Six arm braces, each 5 mm thick, stand on this plate in the bottom of a drone's body and pull it outward with 1.6 kN apiece at full thrust. They stand at 60° steps from the x axis, with feet from 91 to 99 and 109 to 118 mm from the centre, and an M3 screw comes up into each at 104 mm. The shell's floor under the plate is flat to 128 mm radius. Eight M4 leg bolts come up at x ±78, y ±67.5 and ±88.5, where no spanner reaches once the body is closed. A round circuit board, 132 mm across, sits 6 mm above the plate's underside on four M3 screws at 58 mm radius, at 30°, 150°, 210° and 330°. An M10 connector passes at (-100, -30) and an M6 port at (100, -30). We build 30 a year.

All six braces pull in the plate's own plane, so thin, strong sheet is right: 1.2 mm of 7075, laser-cut.

It is a ring, 250 mm outside and 150 inside. Six equal pulls 60° apart put a hoop tension of 1.6 kN into it. The narrowest places, at four 22 mm holes, keep 28 mm of the 50 mm width, so the stress is 1,600 N / 33.6 mm² = 48 MPa, before some bending between the braces.

The brace feet drop into slots with 0.2 mm of play in length and 0.6 in width, which epoxy fills. The slots hold the braces in place while it sets.

The leg bolts need nuts that hold themselves, so eight 5.4 mm holes take press-in M4 nuts. Four ears, 16 mm wide, reach into the window to carry the board on press-in standoffs, in 4.2 mm holes.

The part in CadQuery (millimetres):

```python
"""Floor plate."""

import math
import cadquery as cq

CLEAR = {2: 2.4, 3: 3.4, 4: 4.5}  # clearance holes, ISO 273 medium
ARM_COUNT = 6
FLOOR_T = 1.2
FLOOR_D = 250
FLOOR_WINDOW_D = 150
FLOOR_EAR_W = 16
RIB_T = 5
TAB_PLAY = 0.2
TAB_SIDE_PLAY = 0.6
FLOOR_TABS = [(91, 99), (109, 118)]
FLOOR_SCREW_R = 104
STANDOFF_D, CLINCH_D = 4.2, 5.4  # holes for press-in fasteners, which are of the hardened kind
BOARD_SCREW_R = 58
BOARD_SCREW_ANGLES = (30, 150, 210, 330)
LEG_Y = 78
CLAMP_X = 78
CLAMP_BOLT_Y = 10.5
PAYLOAD_AT, PAYLOAD_HOLE, VENT_AT, VENT_HOLE = (-100, -30), 10.5, (100, -30), 6.5


def sin(angle):
    return math.sin(math.radians(angle))


def cos(angle):
    return math.cos(math.radians(angle))


def around(radius, angles):
    return [(radius * cos(a), radius * sin(a)) for a in angles]


def corners(length, width):
    return [(x * length / 2, y * width / 2) for x, y in ((1, 1), (-1, 1), (-1, -1), (1, -1))]


def both(half):
    return -half, half


FLOOR_SCREWS = around(FLOOR_SCREW_R, range(0, 360, 360 // ARM_COUNT))
CLAMPS = corners(2 * CLAMP_X, 2 * LEG_Y)
CLAMP_BOLTS = [(x, y + dy) for x, y in CLAMPS for dy in both(CLAMP_BOLT_Y)]
BOARD_SCREWS = around(BOARD_SCREW_R, BOARD_SCREW_ANGLES)

plate = cq.Workplane("XY").circle(FLOOR_D / 2).circle(FLOOR_WINDOW_D / 2).extrude(FLOOR_T)

for angle in BOARD_SCREW_ANGLES:
    ear = (
        cq.Workplane("XY")
        .pushPoints(around((BOARD_SCREW_R + FLOOR_WINDOW_D / 2) / 2, [angle]))
        .slot2D(FLOOR_WINDOW_D / 2 - BOARD_SCREW_R + FLOOR_EAR_W, FLOOR_EAR_W, angle)
        .extrude(FLOOR_T)
    )
    plate = plate.union(ear)

for start, end in FLOOR_TABS:
    slots = (
        cq.Workplane("XY")
        .polarArray((start + end) / 2, 0, 360, ARM_COUNT)
        .rect(end - start + TAB_PLAY, RIB_T + TAB_SIDE_PLAY)
        .extrude(FLOOR_T)
    )
    plate = plate.cut(slots)

for points, d in ((CLAMP_BOLTS, CLINCH_D), (BOARD_SCREWS, STANDOFF_D), (FLOOR_SCREWS, CLEAR[3]), ([PAYLOAD_AT], PAYLOAD_HOLE), ([VENT_AT], VENT_HOLE),
                  ([(x, y) for x in both(36) for y in both(98)], 22)):
    plate = plate.cut(cq.Workplane("XY").pushPoints(points).circle(d / 2).extrude(FLOOR_T))

result = plate
```
